Design the link that pushes a folding leg open from a sliding carriage. Pin centres are 325 mm apart, and both pins are parallel.

At the leg: a 25 mm square bar, 27 mm wide over its bush flanges, turns on an 8 mm pin. The bar carries on past the pin, and its angle to your link varies from 31 to 90 degrees. The pin grips 42 mm.

At the carriage: a clevis with a 27.2 mm gap and an 8 mm pin. Its floor is 12.5 mm behind the pin. Two flanged dry bushes, 10 mm outside, 8 mm long and with 1 mm flanges, go into your part here.

The worst load is 5.8 kN of compression, when only two of the four links work. It lives in wet resin and hot air. Mass counts, because the product is carried by hand. 120 a year.

The leg bar must fold almost alongside this link, and that sets the shape. At 31 degrees the bar's near face leaves the link's profile 12.5 / sin 31 + 10 / tan 31 = 41 mm from the pin. The fork slot is therefore 56 mm deep, with 6.5 mm corners that start at 49.5 mm.

I mill it from 6061-T6 flat bar. The fork is 42 mm wide over a 27.2 mm gap, leaving arms of 7.4 mm. Beyond it the link narrows to 25 mm, which with two bush flanges fills the carriage's clevis. The eyes are 10 mm in radius and clear its floor by 2.5 mm.

Side pockets 14 mm high leave an I-section with a 3 mm web and 192 mm² of area. The load gives 5800 / 192 = 30 MPa, and buckling starts near 50 kN. The fork's holes are reamed to 8 mm and the bush seat to 10 mm.

The part in OpenSCAD (millimetres):

```openscad
// Strut. Along y from the pin in the leg to the pin in the crosshead.

$fn = 96;

eps = 0.01;
LEAD_IN = 0.5;
STRUT_L = 325;
PIN_D = 8;
BUSH_D = 10;
FORK_W = 42;
FORK_GAP = 27.2;
LEG = 25;
LEG_WEB = 3;
STRUT_H = 20;
STRUT_SLOT = 56;
STRUT_FORK = [64, 78];
STRUT_POCKET = 14;

STRUT_POCKETS = [[STRUT_FORK[1] + 6, STRUT_L - 14]];

eye = STRUT_H / 2;

function unit(v) = v / norm(v);

// Points of the arc of radius r that rounds corner p between its neighbours a and b.
function arc(a, p, b, r) =
    let (u = unit(a - p), v = unit(b - p),
         half = acos(u * v) / 2,
         centre = p + unit(u + v) * r / sin(half),
         start = p + u * r / tan(half) - centre,
         from = atan2(start.y, start.x),
         sweep = (cross(u, v) < 0 ? 1 : -1) * (180 - 2 * half),
         steps = ceil($fn * abs(sweep) / 360))
    [for (i = [0 : steps])
        centre + r * [cos(from + sweep * i / steps), sin(from + sweep * i / steps)]];

// An outline that is symmetric about x = 0, from its right half.
function both_sides(half) =
    concat(half, [for (i = [len(half) - 1 : -1 : 0]) [-half[i].x, half[i].y, half[i].z]]);

// A closed outline; the third number of a corner is its radius, 0 for a sharp one.
module outline(corners) {
    n = len(corners);
    xy = [for (c = corners) [c.x, c.y]];
    polygon([for (i = [0 : n - 1])
        each corners[i].z == 0
            ? [xy[i]]
            : arc(xy[(i + n - 1) % n], xy[i], xy[(i + 1) % n], corners[i].z)]);
}

// A slot from y0 to y1, extruded along x from x = 0.
module slot(y0, y1, height, width) {
    rotate([90, 0, 90])
        linear_extrude(width)
            hull()
                for (y = [y0 + height / 2, y1 - height / 2])
                    translate([y, 0]) circle(d = height);
}

// A hole that starts at `at` and runs along -x, with a lead-in.
module reamed(at, d, depth, both_ends = false) {
    r = d / 2;
    end = both_ends
        ? [[r, depth - LEAD_IN], [r + LEAD_IN, depth], [r + LEAD_IN, depth + eps]]
        : [[r, depth + eps]];
    translate(at)
        rotate([0, -90, 0])
            rotate_extrude()
                polygon(concat(
                    [[0, -eps], [r + LEAD_IN, -eps], [r + LEAD_IN, 0], [r, LEAD_IN]],
                    end,
                    [[0, depth + eps]]));
}

// The pockets that leave an I-section.
module side_pockets(spans, height, web) {
    for (span = spans, side = [0, 1])
        mirror([side, 0, 0])
            translate([web / 2, 0, 0])
                slot(span[0], span[1], height, (LEG - web) / 2 + eps);
}

module strut() {
    difference() {
        intersection() {
            linear_extrude(STRUT_H + 2, center = true)
                outline(both_sides([
                    [FORK_GAP / 2, STRUT_SLOT, 6.5],
                    [FORK_GAP / 2, -eye - 1, 0],
                    [FORK_W / 2, -eye - 1, 0],
                    [FORK_W / 2, STRUT_FORK[0], 8],
                    [LEG / 2, STRUT_FORK[1], 8],
                    [LEG / 2, STRUT_L + eye + 1, 0]
                ]));
            translate([-FORK_W, 0, 0])
                slot(-eye, STRUT_L + eye, STRUT_H, 2 * FORK_W);
        }
        side_pockets(STRUT_POCKETS, STRUT_POCKET, LEG_WEB);
        reamed([FORK_W / 2, 0, 0], PIN_D, FORK_W);
        reamed([LEG / 2, STRUT_L, 0], BUSH_D, LEG, both_ends = true);
    }
}

strut();
```
